Two discs share a 28 mm wide space in a robot joint, half a turn apart, and roll inside forty 7.992 mm pins in 8 mm grooves on an 86 mm radius. This is one of them; a single design should serve both places. Three cranks, 46.875 mm from the disc's centre, swing it round a 1.5 mm orbit through 32 mm eccentrics with 8 mm rollers, graded to leave 0.002 mm of play in the disc. Three fixed pillars pass through midway between the cranks, spanning radii of 34 to 70.5 mm, their flanks 31.4 mm from the nearest crank axis. A 26 mm shaft turns in the centre. The disc passes on 539 N·m, or 2,695 N·m in an emergency stop, and may add half an arcminute of lost motion. Grease must get through. We make 6,000 a year.

One lobe fewer than there are pins gives 39. Lost motion sets their fit: the flanks stand 0.002 mm clear on a lever of 40 × 1.5 = 60 mm, which is 2 × 0.002 / 60 = 0.0000667 rad, or 0.23 arcminute. Tips and roots stand 0.016 mm clear. The rollers' play adds 0.002 / 46.875 = 0.0000427 rad, or 0.15 arcminute. With 7.992 mm pins the disc thus adds 0.38 arcminute, within the half allowed. That takes lobes swelled by 0.042 mm: at 0.040 mm the flanks would stand 0.004 mm clear, and the disc would add 0.46 + 0.15 = 0.61 arcminute, 0.11 too much.

The rollers run directly in the disc, in 48.01 mm raceways, because separate rings would use up the web beside them. The steel is therefore 100Cr6, forged, milled and hardened through. Faces and raceways are ground, and the lobes are form-ground last, from the raceways.

The pillar windows are 2.5 mm larger all round, so 1 mm is left at full orbit. The web between window and raceway is 4.9 mm. A 32 mm bore clears the shaft by 1.5 mm.

The lobes lie a quarter pitch off the crank bores. Turned over, the disc gains the half pitch that its partner needs. A hole countersunk on one face shows which way it lies. At 13.9 mm thick, two discs leave 0.2 mm in their space. Six 6.6 mm holes pass the grease.

The part in build123d (millimetres):

```python
"""Cycloid disc. 39 lobes with chamfered ends, three raceways for the rollers and three windows for the pillars. After hardening, an outside gear grinder form-grinds the lobes true to the raceways."""

import math
from build123d import *

MODULE = 1.25
PINION_TEETH = 15
GEAR_TEETH = 60
CRANKS = 3
CRANK_R = MODULE * (PINION_TEETH + GEAR_TEETH) / 2
PINS = 40
LOBES = PINS - 1
PIN_R = 86
GROOVE_D = 8  # the grooves that the pins lie in
ECCENTRICITY = 1.5
DISC_T, DISC_EDGE = 13.9, 0.3
DISC_BORE = 32
PORT_D, PORT_R, PORT_ANGLE = 6.6, 70, 24  # let the grease through, and take the fixtures' screws
MARK_D, MARK_MOUTH, MARK_R, MARK_ANGLE = 4, 7, 24, 50  # keys a disc to its nest, and is countersunk on the face that looks away from the other disc
LOBE_SHIFT, LOBE_SWELL = 0.05, 0.042  # drawn on a smaller circle for a thinner pin: the flanks stand 0.002 clear, tips and roots 0.016
LOBE_PHASE = 90 / LOBES  # a quarter pitch, so that the disc turned over is the second disc
WINDOW_PLAY = ECCENTRICITY + 1  # round each pillar
CAGE_OD = 48
RACE_D = CAGE_OD + 0.01
PILLAR_ANGLE, FLANK_ANGLE = 180 / CRANKS, 30  # direction of the first pillar
PILLAR = (34, 70.5, 16, 5)  # inner and outer radius, the radius where its flanks would meet, corner


def polar(r, degrees):
    return r * math.cos(math.radians(degrees)), r * math.sin(math.radians(degrees))


def sector(inner, outer, apex, corner, grow=0):
    """A piece of a ring between two cranks, with straight flanks and round corners, grown all round by grow."""
    tip = Vector(polar(apex, PILLAR_ANGLE))
    with BuildSketch() as shape:
        Polygon(tip, *[tip + polar(2 * outer, PILLAR_ANGLE + side * FLANK_ANGLE) for side in (-1, 1)], align=None)
        Circle(outer, mode=Mode.INTERSECT)
        Circle(inner, mode=Mode.SUBTRACT)
        fillet(shape.vertices(), corner)
        if grow:
            offset(amount=grow)
    return shape.sketch


def cycloid(degrees, grow=0):
    """A point of the lobed outline, grown by grow: the path of the pins' centres, set in by their radius. The argument 0 gives a root, which lies at LOBE_PHASE from +x."""
    a, b = polar(PIN_R - LOBE_SHIFT, degrees + LOBE_PHASE), polar(ECCENTRICITY, PINS * degrees + LOBE_PHASE)
    inset = GROOVE_D / 2 - LOBE_SWELL - grow
    normal = a[0] - PINS * b[0], a[1] - PINS * b[1]
    return tuple(a[i] - b[i] - inset * normal[i] / math.hypot(*normal) for i in (0, 1))


TURNS = [k * 360 / CRANKS for k in range(CRANKS)]
CRANK_SPOTS = [polar(CRANK_R, a) for a in TURNS]
PORT_SPOTS = [polar(PORT_R, a + side * PORT_ANGLE) for a in TURNS for side in (-1, 1)]


def lobed(z, grow):
    """The outline of all the lobes at height z."""
    steps = 24
    along = [(1 - math.cos(math.pi * k / steps)) / 4 + k / steps / 2 for k in range(steps + 1)]
    with BuildSketch(Plane.XY.offset(z)) as outline:
        with BuildLine():
            for lobe in range(LOBES):
                Spline(*[cycloid((lobe + t) * 360 / LOBES, grow) for t in along])
        make_face()
    return outline.sketch


face, land = DISC_T / 2, DISC_T / 2 - DISC_EDGE
with BuildPart() as disc:
    loft([lobed(-face, -DISC_EDGE), lobed(-land, 0), lobed(land, 0), lobed(face, -DISC_EDGE)], ruled=True)
    with BuildSketch():
        Circle(DISC_BORE / 2)
        with Locations(*PORT_SPOTS):
            Circle(PORT_D / 2)
        with PolarLocations(0, CRANKS):
            add(sector(*PILLAR, WINDOW_PLAY))
    extrude(amount=DISC_T, both=True, mode=Mode.SUBTRACT)
    with Locations(*CRANK_SPOTS):
        with Locations((0, 0, face), Location((0, 0, -face), (180, 0, 0))):
            CounterSinkHole(RACE_D / 2, CAGE_OD / 2 + DISC_EDGE, DISC_T, 90)
    with Locations((*polar(MARK_R, MARK_ANGLE), face)):
        CounterSinkHole(MARK_D / 2, MARK_MOUTH / 2, DISC_T, 90)

result = disc.part
```
